We need the underside skin of the drone's removable right wing, 150 a year. Datum: the nose, x right, y forward, in mm.

It follows the given wing surface and is bonded to a foam core whose webs are up to 55 apart, to ribs, and to the upper skin at the leading and trailing edges. The body's joint line runs from (395, -508) to (498, -215); stay 0.4 outboard of it. The wing tip's rib ends the skin at x 1318.

From x 1006 outward a control flap replaces the trailing edge. Its hinge runs from y -649.5 to -683, its round nose has a radius of 2.5 inboard and 5.9 outboard, and it swings 25° each way. Ahead of it a plywood web 2 thick, from (1005, -642) to (1304, -673), is bonded to the skin too.

The tip is held by a catch at (1294, -648), which a small screwdriver must reach from below.

At 3 g the wing carries about 350 Pa. Expect sun, rain and 40 °C.

With webs at most 55 mm apart, the skin has little to do between them. At 350 Pa a 0.6 mm sheet bends to under 2 MPa. So weight decides, and I use ASA formed to 0.6 mm; it also resists sunlight. The whole skin is then one piece of about 135 g.

Vacuum forming suits a shallow panel nearly a metre long. The outline is routed afterwards, so the joint line and the flap's cut-out don't depend on how the sheet draws.

The flap's cut-out starts at x 1005. Its front edge runs from y -647 to -679, at the front of the flap's nose inboard and a little behind it outboard, where the nose turns inside the skins. The inner corner has a 1.6 mm radius, since a sharp one would start a crack. A 6 mm hole under the catch lets the screwdriver in.

CAD program (FreeCAD, mm):

```python
"""Right lower skin. x and y start at the nose, but z starts at the ground under the standing drone: the nose is at z 235."""

import math
import FreeCAD as App
import Part
from FreeCAD import Vector

SKIN = 0.7
WING_SKIN = 0.6  # the wings' skins lie on foam cores
SWEEP = math.tan(math.radians(23))
NOSE_POINT, LEAD_BACK = 0.12, 4
ROOT_X, KINK_X, END_X = 395, 985, 1318
TIP_Z = 221
STATIONS = {ROOT_X: (263, -508, 238, 11), KINK_X: (269, -663, 263, 9), END_X: (TIP_Z, -732, TIP_Z, 9)}
FOIL = (3.8, 1.8, 2.6)
KINK_FOIL = (3.8, 3.6, 5.5)
TIP_FOIL = (3.1, 2.5, 2.6)
SHAPES = {ROOT_X: FOIL, KINK_X: KINK_FOIL, END_X: TIP_FOIL}
SEAM_ANGLE, SEAM_GAP = 19.5, 0.4
SEAM = App.Placement(Vector(ROOT_X, STATIONS[ROOT_X][1], 0), App.Rotation(Vector(0, 0, 1), -SEAM_ANGLE))
ELEVON_X, HINGE_INNER_Y, HINGE_OUTER_Y = 1006, -647, -679
HINGE_INNER, HINGE_OUTER = Vector(ELEVON_X, -649.5, 259.6), Vector(END_X + 2.5, -683.3, TIP_Z - 0.3)
DROOP = math.degrees(math.atan2(HINGE_INNER.z - HINGE_OUTER.z, HINGE_OUTER.x - HINGE_INNER.x))
HINGE_L = (HINGE_OUTER - HINGE_INNER).Length
HINGE_SWEEP = math.degrees(math.asin((HINGE_INNER.y - HINGE_OUTER.y) / HINGE_L))
TIP = App.Placement(HINGE_OUTER, App.Rotation(Vector(0, 1, 0), DROOP))
SKEW = App.Placement(Vector(0, 0, 0), App.Rotation(Vector(0, 0, 1), -HINGE_SWEEP))
HINGE = TIP * SKEW
CLAW_Q = 34
CLAW_END = -32


def mix(a, b, s):
    return a + (b - a) * s


def foil(x, t, depth=0.0):
    """(y, z) at a depth under the lower surface; t is 0 at the leading and 1 at the trailing edge."""
    y0 = -SWEEP * x - LEAD_BACK
    z0, y1, z1, weight = STATIONS[x]
    a, b, c = [weight * p for p in SHAPES[x]]

    def inside(t):
        u = t * mix(NOSE_POINT, 1, t)
        return mix(y0, y1, u), mix(z0, z1, u) - t * (1 - u) * (a * (1 - u) ** 2 + 2 * b * u * (1 - u) + c * u * u)

    (y, z), (ya, za), (yb, zb) = inside(t), inside(t - 1e-4), inside(t + 1e-4)
    return y, z - (SKIN - depth) * math.hypot(1, (zb - za) / (yb - ya))


def curve(x, depth):
    return [Vector(x, *foil(x, k / 24, depth)) for k in range(25)]


def closed(*runs):
    """A closed wire: each run of points is a spline, and straight lines join the runs."""
    edges = []
    for run, following in zip(runs, runs[1:] + runs[:1]):
        spline = Part.BSplineCurve()
        spline.interpolate(Points=run, Parameters=[float(k) for k in range(len(run))])
        edges.append(spline.toShape())
        edges.append(Part.LineSegment(run[-1], following[0]).toShape())
    return Part.Wire(edges)


def skin(xs, thickness=SKIN):
    """The lower skin, creased at the kink. It meets the upper one at the leading edge, where both are bonded to the nose of the foam core."""
    sections = [closed(curve(x, SKIN - thickness), curve(x, SKIN)[::-1]) for x in xs]
    return Part.makeLoft(sections, True, True)


def hinge_line(x):
    """Where the wing's skins end ahead of the elevon."""
    return mix(HINGE_INNER_Y, HINGE_OUTER_Y, (x - ELEVON_X) / (END_X - ELEVON_X))


def wing_plan():
    """The wing's plan, extruded straight up."""
    root, far = [SEAM.multVec(Vector(SEAM_GAP, b, 0)) for b in (400, -300)], END_X + 10
    corner = Vector(ELEVON_X - 1, hinge_line(ELEVON_X - 1), 0)
    points = [*root, Vector(ELEVON_X - 1, root[1].y, 0), corner, Vector(far, hinge_line(far), 0), Vector(far, root[0].y, 0)]
    plan = Part.Face(Part.makePolygon(points + points[:1])).extrude(Vector(0, 0, 400))
    middle = corner + Vector(0, 0, 200)
    return plan.makeFillet(1.6, [e for e in plan.Edges if (e.CenterOfMass - middle).Length < 0.01])


def make_right_lower_skin():
    sheet = skin([ROOT_X, KINK_X, END_X], WING_SKIN).common(wing_plan())
    # a small screwdriver through this hole frees the tip's claw
    hole = HINGE.multVec(Vector(CLAW_END + 1.5, CLAW_Q - 2, 0))
    return sheet.cut(Part.makeCylinder(6 / 2, 150, Vector(hole.x, hole.y, 150)))


result = make_right_lower_skin()
Part.show(result)
```
